Design the forearm panel on the palm side of the little finger's edge for a left arm prosthesis. Its datum is the wrist's centre: x toward the fingers, y toward the thumb, z out of the palm. The forearm's skin has half widths of 37.5, 31.5 and 28 mm at x −200, −110 and −20, and rises to z 41, 37.5 and 21 there. The thumb-side panel, 1.4 mm thick, has its edge at y 2, and the bay for the circuit boards lies under that seam from x −130 to −13. A back panel meets this one along the little finger's side, across a 4 mm seam. At the hand the panel ends 0.3 mm short of the wrist band, whose edge is a plane through the datum that leans 24° toward the fingers on the palm's side. The inner frame has a flat deck at z 8 with M2 screws coming up from inside at (−25.5, −21) and (−120, −25.5). The socket's wall lies 1.8 mm under the skin. Fifty a year must keep rain and keys off the boards, weigh little and show no screws.

Weight and the 1.8 mm of room over the socket set the wall: 1.4 mm leaves 0.4 mm behind it. The long double curve would need a large mould for only 50 a year, so the panel is printed in PA12 powder and painted.

Two lugs, 6 mm wide and 5.5 mm high, grow inward from the skin and stand on the deck. Their M2 inserts open downward, so the screws come from inside and the outside stays plain.

The panel stops at y −2, which leaves a 4 mm seam to its neighbour. An open seam over live boards would let a key in, so a lip 1 mm thick closes it from within. It runs from x −130 to −13.3 and reaches to y 5.5, which is 3.5 mm under the other panel with 0.4 mm between them. That keeps a key out, but a bare lip would not stop rain: with the palm up, water in the seam creeps through an open 0.4 mm and drips off the lip's edge onto the boards. So a strip of soft closed-cell foam tape, 3 mm wide and 0.5 mm thick, runs along the lip under the other panel, which is pressed down on it to 0.4 mm. That panel has no screw near the seam to keep a strip squeezed, so the tape sticks on both faces and holds the edge down itself. Whoever opens the panel parts the foam with a thin plastic blade, and lays a new strip before closing it. Some water can still get round the lip's ends, so the boards' designer is asked for an acrylic coating, 0.03 to 0.13 mm thick, that leaves only the plugs' contacts bare. The corners at the elbow end are rounded.

CAD program (build123d, mm):

```python
"""Ulnar panel."""

import math
from build123d import *

PLAY = 0.3
WALL, SHELL_WALL, PANEL_WALL = 2, 1.5, 1.4
FOREARM_ROWS = [(-220, 36.5, -34.5, 3, 39.5, 2), (-200, 37.5, -34.5, 3.5, 41, 2), (-170, 37, -32, 5.5, 43, 2), (-140, 34.5, -28, 7, 42, 2), (-110, 31.5, -23, 7.5, 37.5, 2.1),
                (-80, 29, -20, 6, 31.5, 2.3), (-50, 28, -19, 3, 24.5, 2.6), (-20, 28, -19.5, 1, 21, 2.8), (22, 28.5, -19.5, 0.5, 20, 2.8)]
WRIST_SLANT = 24
WRIST_FROM = 0
PANEL_ROLL, PANEL_GAP = 21, 4
SIDE_SEAM = [(-190, -18), (-160, -16.5), (-135, -14.5), (-109, -11.5), (-80, -8.5), (-48, -10), (-23, -13.5), (0, -18.5), (20, -23)]
CORE_X = -13
SOCKET_X = -130
DECK_Z = 8
PANEL_LUGS = [(-25.5, -21), (-120, -25.5)]
LAP_HALF = 5.5
LAP_T = 1
M2_INSERT = (3, 4.5)


def block(x0, x1, y0, y1, z0, z1, mode=Mode.ADD, at=Location()):
    add(at * Pos(min(x0, x1), min(y0, y1), min(z0, z1)) * Solid.make_box(abs(x1 - x0), abs(y1 - y0), abs(z1 - z0)), mode=mode)


def post(start, way, d, length, mode=Mode.ADD, at=Location()):
    add(at * Solid.make_cylinder(d / 2, length, Plane(start, z_dir=way)), mode=mode)


def bore(start, way, d, length, at=Location()):
    post(start, way, d, length, Mode.SUBTRACT, at)


def outline(*runs):
    """A face from corners (u, v), rounded corners (u, v, r) and lists of points that a curve passes through."""
    with BuildSketch(mode=Mode.PRIVATE) as sketch:
        with BuildLine():
            ends = [(r[0], r[-1]) if isinstance(r, list) else (r[:2], r[:2]) for r in runs]
            for run, (_, last), (first, _) in zip(runs, ends, ends[1:] + ends[:1]):
                if isinstance(run, list):
                    Spline(*run)
                if math.dist(last, first) > 1e-6:
                    Line(last, first)
        make_face()
        for corner in (r for r in runs if isinstance(r, tuple) and len(r) == 3):
            fillet(sketch.vertices().sort_by_distance((*corner[:2], 0))[0], corner[2])
    return sketch.sketch.face()


def prism(face, plane, start, end, mode=Mode.ADD, at=Location()):
    add(at * Solid.extrude(plane.offset(start) * face, plane.z_dir * (end - start)), mode=mode)


def side(face, y0, y1, mode=Mode.ADD, at=Location()):
    """Extrudes an outline in x and z from y0 to y1."""
    prism(face, Plane.XZ, -y0, -y1, mode, at)


def crown(s, ulnar, front, radial):
    """Blends three heights across a section, from s = -1 to 1."""
    return front + ((radial if s > 0 else ulnar) - front) * math.sin(min(abs(s) / 0.65, 1) * math.pi / 2) ** 2


def section(x, half, back, mid, ulnar, front, radial, n, count=32):
    """A closed superellipse across x, whose front follows three heights."""
    points = []
    for k in range(count):
        t = 2 * math.pi * k / count - math.pi / 2
        r = (abs(math.cos(t)) ** n + abs(math.sin(t)) ** n) ** (-1 / n)
        s, rise = r * math.cos(t), r * math.sin(t)
        top = crown(s, ulnar, front, radial)
        points.append(Vector(x, half * s, mid + rise * (top - mid if rise > 0 else mid - back)))
    return Wire([Edge.make_spline(points, periodic=True, parameters=[6 * k for k in range(count + 1)])])


def row_at(rows, x):
    """The sizes at x, on curves that pass through the rows and never overshoot them."""
    table = [(*r[:4], *(r[4] if isinstance(r[4], tuple) else (r[4],) * 3), r[5]) for r in rows]
    rates = [[(v - u) / (b[0] - a[0]) for u, v in zip(a, b)] for a, b in zip(table, table[1:])]
    slopes = [rates[0], *([2 * p * q / (p + q) if p * q > 0 else 0 for p, q in zip(a, b)] for a, b in zip(rates, rates[1:])), rates[-1]]
    k = max(i for i, r in enumerate(table[:-1]) if r[0] <= x or i == 0)
    h = table[k + 1][0] - table[k][0]
    t = (x - table[k][0]) / h
    return [(1 + 2 * t) * (1 - t) ** 2 * a + t * (1 - t) ** 2 * h * p + t * t * (3 - 2 * t) * b + t * t * (t - 1) * h * q for a, b, p, q in zip(table[k], table[k + 1], slopes[k], slopes[k + 1])]


def body(rows, inset=0, start=None, end=None, steps=14):
    """A smooth solid through the rows, or the one that lies inset inside it."""
    start, end = rows[0][0] if start is None else start, rows[-1][0] if end is None else end
    places = [start + (end - start) * k / steps for k in range(steps + 1)] if steps else [r[0] for r in rows]
    sizes = [row_at(rows, x) for x in places]
    return Solid.make_loft([section(x, half - inset, back + inset, mid, u - inset, f - inset, r - inset, n) for x, half, back, mid, u, f, r, n in sizes])


def skin(rows, wall=SHELL_WALL):
    """The open-ended wall round a body."""
    outer, inner = (body(rows, inset).faces().sort_by(Axis.X) for inset in (0, wall))
    return Solid(Shell([outer[1], inner[1], *[Face(outer[k].outer_wire(), [inner[k].outer_wire()]) for k in (0, 2)]]))


def past_wrist(x, mode):
    """All that lies on the hand's side of the slanted wrist plane through x."""
    block(0, 200, -100, 100, -100, 100, mode, Pos(x, 0, 0) * Rot(0, WRIST_SLANT, 0))


ROLLED = Rot(-PANEL_ROLL, 0, 0)


def seam(way):
    return [(x, w + way * PANEL_GAP / 2) for x, w in SIDE_SEAM]


with BuildPart() as part:
    add(skin(FOREARM_ROWS, PANEL_WALL))
    with BuildPart():
        for x, y in PANEL_LUGS:  # screwed from inside
            prism(outline((x - 3, -45), (x + 3, -45), (x + 3, y + 3, 2.9), (x - 3, y + 3, 2.9)), Plane.XY, DECK_Z, DECK_Z + 5.5)
        add(body(FOREARM_ROWS, WALL / 2), mode=Mode.INTERSECT)
    side(outline(seam(1), (20, 60), (-215, 60), (-215, -16.5, 11)), -60, 60, Mode.INTERSECT, ROLLED)
    prism(outline((30, -PANEL_GAP / 2), (-215.5, -PANEL_GAP / 2, 21), (-215.5, -60), (30, -60)), Plane.XY, -60, 60, Mode.INTERSECT)
    past_wrist(WRIST_FROM - PLAY, Mode.SUBTRACT)
    with BuildPart():  # a lip reaches under the radial panel, and keeps keys off the boards; foam tape between the two keeps rain out
        block(SOCKET_X, CORE_X - PLAY, -LAP_HALF, LAP_HALF, DECK_Z, 50)
        add(body(FOREARM_ROWS, WALL / 2), mode=Mode.INTERSECT)
        add(body(FOREARM_ROWS, PANEL_WALL + 0.4 + LAP_T), mode=Mode.SUBTRACT)
        with BuildPart(mode=Mode.SUBTRACT):
            block(SOCKET_X - 1, CORE_X, -PANEL_GAP / 2, 2 * LAP_HALF, DECK_Z, 50)
            add(body(FOREARM_ROWS, PANEL_WALL + 0.4), mode=Mode.SUBTRACT)
    for x, y in PANEL_LUGS:
        bore((x, y, DECK_Z), (0, 0, 1), *M2_INSERT)

result = part.part
```
